Beneath each wing of a drone, a boom links the sockets of a front and a rear rotor arm. Lengths y run from the aircraft's nose.
- Clamped in 25 mm cradles, 20 mm long, at y 735 and 840. A 3 mm screw enters from below at each, to stop it turning.
- Sleeves bored 25.15 mm are bonded over its ends, over y 595–619 and 857–881. One 3 mm set screw in each enters the boom: at y 607, 45° from the bottom, and at y 869, 135° from the bottom. The side is mirrored between left and right booms.
- Power leads, two of 4.2 mm and one of 1.8 mm for each rotor, drop in from the wing above at y 778 and 804 and run to a connector bonded 13.5 mm deep into each end. It is made for a 22 mm bore, and the sleeve's set screw enters it too.
- Each rotor lifts up to 110 N, at y 228 and 1092.
- 240 a year, one pattern for both sides if possible.

The cradles fix 25 mm outside, the leads need a hollow member, and their connectors fix its bore at 22 mm, so it is stock 6061-T6 tube with a 1.5 mm wall, sawn to 286 mm.

Bending peaks at the front clamp: 110 × 0.507 = 56 N m, or 91 MPa on the full section and about 104 MPa beside the screw hole there. The weak place is the front lead port. It is 12 mm wide, and the moment there is still 44 N m. The cut section sees about 123 MPa at the port's edge, before local peaks, against a yield of 275 MPa. The ports therefore lie between the clamps, with the moment falling from front to rear.

Screw holes are 3.2 mm. Both sides' set-screw holes are drilled in every tube, four in all, so that one part serves left and right. A jig places them, and anodising protects the tube.

CAD program (build123d, mm):

```python
"""Boom tube. Its z is the length y from the aircraft's nose, and its Y points down."""

from build123d import *

Y = Vector(0, 1, 0)
Z = Vector(0, 0, 1)
CUT = Mode.SUBTRACT
SPAR_Y = 735
REAR_SPAR_AT = (105, -2)
TUBE_D = 25
TUBE_WALL = 1.5
MOUTH_YS = (547, 929)
SOCKET = 44
STOP = 3
ARM_PLUG_RIM = 1
CLOCK_ZS = (26, 60)  # set screws in a sleeve, from its outer end: only the second enters the boom
KEY_ANGLES = (45, 135, -45, -135)  # of the set-screw holes, from the bottom: front and rear, then the same mirrored
BOOM_PORT = 12
BOOM_PORT_YS = (778, 804)


def at(point, axis=Z):
    """A place whose z points along axis."""
    return Location(Plane(point, z_dir=axis))


def peg(d, z0, z1):
    return Solid.make_cylinder(d / 2, z1 - z0, Plane((0, 0, z0)))


def bore(places, d, z0, z1):
    """Holes from z0 to z1 along each place's z."""
    add([place * peg(d, z0, z1) for place in places], mode=CUT)


SADDLE_YS = (SPAR_Y, SPAR_Y + REAR_SPAR_AT[0])
BOOM_YS = (MOUTH_YS[0] + SOCKET + STOP + ARM_PLUG_RIM, MOUTH_YS[1] - SOCKET - STOP - ARM_PLUG_RIM)
KEYS = [Rot(0, 0, angle) for angle in KEY_ANGLES]


def tube(d, wall, z0, z1):
    with BuildPart() as length:
        with BuildSketch(Plane.XY.offset(z0)):
            Circle(d / 2)
            Circle(d / 2 - wall, mode=CUT)
        extrude(amount=z1 - z0)
    return length.part


BOOM_TUBE, NOTCH = (TUBE_D, TUBE_WALL, *BOOM_YS), 3.2
SLEEVE_HOLES = [key * at((0, 0, MOUTH_YS[k % 2] + (1, -1)[k % 2] * CLOCK_ZS[1]), Y) for k, key in enumerate(KEYS)]  # for either side

with BuildPart() as boom:
    add(tube(*BOOM_TUBE))
    bore([at((0, 0, y), Y) for y in SADDLE_YS] + SLEEVE_HOLES, NOTCH, 0, TUBE_D)
    bore([at((0, 0, y), -Y) for y in BOOM_PORT_YS], BOOM_PORT, 0, TUBE_D)

result = boom.part
```
